- Lower shell of a bench shaker for microplates. It carries the drive, two circuit boards and the housing.
- Datum: bench under the spindle; x right, y back, z up, mm.
- Eight feet with M6 studs meet it at z 13: x ±96, y -101, -15, 71, 157.
- Drive: M6 screws at x ±108, y -70 and 108; seats at z 23.
- Boards: M3 screws at (-66±47.6, 157±22.2) and (56±55, 158±24); seats at z 28.
- Housing: 275x333 rim at z 58, centred on y 30.5; M5 screws at (±127, 30.5±156).
- A weight of 46 radius turns about the spindle, underside at z 18.5.
- Front rim: spare switch opening at x 74.5, 28 wide, 11 deep, for a plug.
- Load: 21.8 kg, plus 148 N sideways, rotating at 2,500 rpm.
- Condensation must drain; wiped with 70% ethanol.
- 2,000 a year; one large tool is affordable.

Four walls, a floor and twenty bosses in one piece suit die casting, and the budget allows the tool. I use aluminium A380. Walls are 4.5 mm between grooves and the floor 3.5 mm. Both faces of each wall lean 0.75° the same way, so the core pulls upward and the wall stays even.

The drive's bosses stand 33 and 39 mm from the nearest feet, so the shaking force crosses little floor. Three ribs, 4.5 mm high, tie feet together across the floor. The middle one is interrupted at x = ±49, 5 mm outside the turning weight, which clears the floor by 2 mm.

The M5 threads sit in 7.5 mm caps on the corner towers. These are cored from below, because solid blocks 15.5 mm thick would cool last and leave pores. Six 5 mm holes drain the floor. The switch opening runs out into the rim. Front and sides carry five grooves each, formed by slides.

The part in CadQuery (millimetres):

```python
"""Base."""

from math import radians, tan
import cadquery as cq

DRAFT = 0.75
PITCH = {3: 0.5, 4: 0.7, 5: 0.8, 6: 1, 8: 1.25, 28: 1}
CORNERS = [(-1, -1), (1, -1), (1, 1), (-1, 1)]  # from the front left, anticlockwise
BASE_Z = 13
NECK_Z = 58
BASE_W, BASE_L, BASE_Y, WALL, FLOOR, PILASTER = 275, 333, 30.5, 4.5, 3.5, 9
GROOVE_Z, GROOVE_PITCH, GROOVE_W, GROOVE_DEEP, GROOVES = 17.6, 8.2, 4.6, 2.2, 5
PLUG_X, PLUG_W, NOTCH_W, NOTCH_H = 74.5, 31, 28, 11
FEET = [(x, -101 + 86 * k) for x in (-96, 96) for k in range(4)]
BOSS_Z, BOARD_Z, TOWER_T = 23, 28, 7.5  # tops of the bosses for drive and boards, cap of a corner tower
CASE_SCREWS = [(127 * a, BASE_Y + 156 * b) for a, b in CORNERS]
DRIVE_SCREWS = [(x, y) for x in (-108, 108) for y in (-70, 108)]
DRAINS, DRAIN_D = [(x, y) for x in (-120, 120) for y in (-90, 30, 140)], 5  # in the floor
SUPPLY_AT = (-66, 157)
SUPPLY_HOLES = [(47.6 * a, 22.2 * b) for a, b in CORNERS]
CONTROL_AT = (56, 158)
CONTROL_HOLES = [(55 * a, 24 * b) for a, b in CORNERS]
BOARD_SCREWS = [(x + u, y + v) for (x, y), holes in ((SUPPLY_AT, SUPPLY_HOLES), (CONTROL_AT, CONTROL_HOLES)) for u, v in holes]
TRIM_R = 46
LEAN = tan(radians(DRAFT))

NECK = cq.Plane((0, BASE_Y, NECK_Z), (1, 0, 0), (0, 0, -1))  # looking down into the base
FRONT = cq.Plane((0, BASE_Y - BASE_L / 2, 0), (-1, 0, 0), (0, 1, 0))  # looking into the front
RIGHT = cq.Plane((BASE_W / 2, BASE_Y, 0), (0, -1, 0), (-1, 0, 0))  # looking into the right side
PLINTH = cq.Plane((0, BASE_Y - BASE_L / 2 + LEAN * NOTCH_H / 2, NECK_Z - NOTCH_H / 2), (1, 0, 0), (0, -1, -LEAN))


def rounded(width, height, r):
    """A rectangle with rounded corners."""
    return cq.Sketch().rect(width, height).vertices().fillet(r)


def grooves(plane, places, length):
    """What a slide sinks into a side of the base."""
    slides = (
        cq.Workplane(plane)
        .pushPoints(places)
        .placeSketch(rounded(length, GROOVE_W, 1.2))
        .extrude(GROOVE_DEEP, taper=10)
    )
    return slides.faces(cq.selectors.DirectionMinMaxSelector(plane.zDir)).edges().fillet(0.6)


def tapped(d, depth):
    """A blind thread down from z = 0, drilled three pitches deeper."""
    core, deep = (d - PITCH[d]) / 2, depth + 3 * PITCH[d]
    return (
        cq.Workplane("XZ")
        .polyline([(0, 0), (d / 2, 0), (d / 2, -depth), (core, -depth), (core, -deep), (0, -deep - 0.6 * core)])
        .close()
        .revolve(360, (0, 0, 0), (0, 1, 0))
        .val()
    )


def at(places, z, solid):
    """Copies of a solid at (x, y) places, at height z."""
    return cq.Workplane(origin=(0, 0, z)).pushPoints(places).eachpoint(lambda loc: solid.moved(loc))


def cast_base():
    base = cq.Workplane(NECK).placeSketch(rounded(BASE_W, BASE_L, 3)).extrude(NECK_Z - BASE_Z, taper=DRAFT)

    room = (
        cq.Sketch()
        .rect(BASE_W - 2 * WALL, BASE_L - 2 * WALL)
        .push([((127 + 5) * a, (156 + 5) * b) for a, b in CORNERS])
        .rect(20, 20, mode="s")
        .reset()
        .vertices()
        .fillet(3)
    )
    base = base.cut(cq.Workplane(NECK).placeSketch(room).extrude(NECK_Z - BASE_Z - FLOOR, taper=DRAFT))

    # ribs between the feet, the middle one interrupted
    foot_x, gap = FEET[-1][0], TRIM_R + 3
    ribs = (
        cq.Workplane(origin=(0, 0, BASE_Z + FLOOR))
        .pushPoints([(0, FEET[0][1]), (0, FEET[2][1])])
        .rect(2 * foot_x, 3.5)
        .pushPoints([(s * (foot_x + gap) / 2, FEET[1][1]) for s in (-1, 1)])
        .rect(foot_x - gap, 3.5)
        .extrude(BOSS_Z - 2 - BASE_Z - FLOOR, taper=3)
    )
    base = base.union(ribs)
    for places, d, top in ((FEET, 13, BOSS_Z - 1), (DRIVE_SCREWS, 14, BOSS_Z), (BOARD_SCREWS, 8, BOARD_Z)):
        base = base.union(at(places, BASE_Z, cq.Solid.makeCone(d / 2, d / 2 - 0.5, top - BASE_Z)))
    base = base.edges().filter(lambda e: abs(e.Center().z - BASE_Z - FLOOR) < 0.01).fillet(1.2)

    towers = (
        cq.Workplane(origin=(0, 0, BASE_Z))
        .pushPoints([(x + 1.5 * a, y + 1.5 * b) for (x, y), (a, b) in zip(CASE_SCREWS, CORNERS)])
        .placeSketch(rounded(10.2, 10.2, 2.5))
        .extrude(NECK_Z - TOWER_T - BASE_Z, taper=1.2)
    )
    base = base.cut(towers)  # the corners are cored from below

    # the upper two grooves of the front stop either side of the plug
    levels = [GROOVE_Z + k * GROOVE_PITCH for k in range(GROOVES)]
    end = BASE_W / 2 - PILASTER
    base = base.cut(grooves(FRONT, [(0, z) for z in levels[:3]], 2 * end))
    for x0, x1 in ((-end, PLUG_X - (PLUG_W + 7) / 2), (PLUG_X + (PLUG_W + 7) / 2, end)):
        base = base.cut(grooves(FRONT, [(-(x0 + x1) / 2, z) for z in levels[3:]], x1 - x0))
    side = grooves(RIGHT, [(0, z) for z in levels], BASE_L - 2 * PILASTER)
    base = base.cut(side).cut(side.mirror("YZ"))

    # the spare switch opening
    half, height = (NOTCH_W + 0.5) / 2, NOTCH_H + 2
    low, high = 1 - height / 2, 1 + height / 2
    foot = half - height / tan(radians(88))
    notch = (
        cq.Workplane(PLINTH)
        .workplane(offset=1)
        .polyline([(PLUG_X - foot, low), (PLUG_X + foot, low), (PLUG_X + half, high), (PLUG_X - half, high)])
        .close()
        .extrude(-WALL - 2)
    )
    return base.cut(notch)


base = cast_base()
base = base.cut(cq.Workplane().pushPoints(FEET + DRIVE_SCREWS).circle(3).extrude(BOSS_Z))
base = base.cut(at(BOARD_SCREWS, BOARD_Z, tapped(3, 8)))
base = base.cut(cq.Workplane(origin=(0, 0, NECK_Z)).pushPoints(CASE_SCREWS).circle(2.5).extrude(-TOWER_T))
base = base.cut(cq.Workplane(origin=(0, 0, BASE_Z + FLOOR)).pushPoints(DRAINS).circle(DRAIN_D / 2).extrude(-FLOOR))

result = base
```
